In a wheel hub motor, three planet pinions drive the hub through an internal gear that turns with the wheel at 47 rpm. The pinions have 15 teeth of module 0.7 at 20 degrees, their axes run 32.55 mm from the hub's centre, and the die-cast aluminium housing has a seat 84.9 mm in diameter and 7.2 mm deep, with about 3 mm of wall round it and a shoulder at its end that starts 39 mm from the centre. The wheel's peak torque is 6 N m, 53 N at each pinion; a larger gear on each planet runs 0.8 mm in front of the seat's mouth, and two hubs per mower make 40,000 gears a year.

A centre distance of 32.55 mm with 15 teeth asks for 108 teeth in the ring. Cutting internal teeth one by one is slow, so the gear is pressed round a toothed core rod and sintered, 7.2 mm wide to fill the seat and no more.

The tooth tips need care. With so small a pinion, they must stay outside a radius of 37.22 mm or they foul the pinion's flanks near the root. A full tip of one module would reach 37.10 mm. I shorten it to 0.7 module, which gives 37.31 mm.

The outside is 85.04 mm, a press of 0.14 mm. That gives roughly 6 MPa on 1,900 mm²; at a friction of 0.12 it holds about 58 N m, nearly ten times the peak. Aluminium grows more than steel, but 60 K of warming takes away only about 0.06 mm of the press.

The part in build123d (millimetres):

```python
"""Ring gear."""

from math import acos, cos, degrees, pi, radians, sin, tan
from build123d import *

DRAFT = 1
MODULE = 0.7
RING = 108
RING_Z = (56.8, 64)
RING_D = 85.04


def lean(height, draft=DRAFT):
    return abs(height) * tan(radians(draft))


def polar(radius, angle):
    return radius * cos(radians(angle)), radius * sin(radians(angle))


def cone(x, y, root, tip, d, draft=DRAFT):
    """A round post or hole along z, d across at its tip and wider toward its root."""
    base = Plane((x, y, root), x_dir=(1, 0, 0), z_dir=(0, 0, tip - root))
    return Solid.make_cone(d / 2 + lean(tip - root, draft), d / 2, abs(tip - root), base) if draft else Solid.make_cylinder(d / 2, abs(tip - root), base)


def pin(x, y, z0, z1, d):
    return cone(x, y, z0, z1, d, 0)


def teeth(count, z, tip=1.0, root=1.25, play=0.05):
    """The face of an involute spur gear, 20 degrees, with a tooth on +x. play thins each flank."""
    pitch = MODULE * count / 2
    base, involute = pitch * cos(radians(20)), lambda angle: tan(angle) - angle
    half = lambda r: degrees(pi / 2 / count - play / pitch + involute(radians(20)) - involute(acos(min(base / r, 1))))
    radii = (pitch - root * MODULE, pitch, pitch + tip * MODULE)
    flanks = [[Vector(*polar(r, k * 360 / count + way * half(r)), z) for r in radii[::-way]] for k in range(count) for way in (-1, 1)]
    return Face(Wire([edge for flank, following in zip(flanks, flanks[1:] + flanks[:1]) for edge in (Edge.make_three_point_arc(*flank), Edge.make_line(flank[-1], following[0]))]))


def ring_teeth(z):
    return teeth(RING, z, tip=1.25, root=0.7, play=-0.05)


low, high = RING_Z
with BuildPart() as gear:
    add(pin(0, 0, low, high, RING_D))
    extrude(ring_teeth(low), high - low, (0, 0, 1), mode=Mode.SUBTRACT)

result = gear.part
```
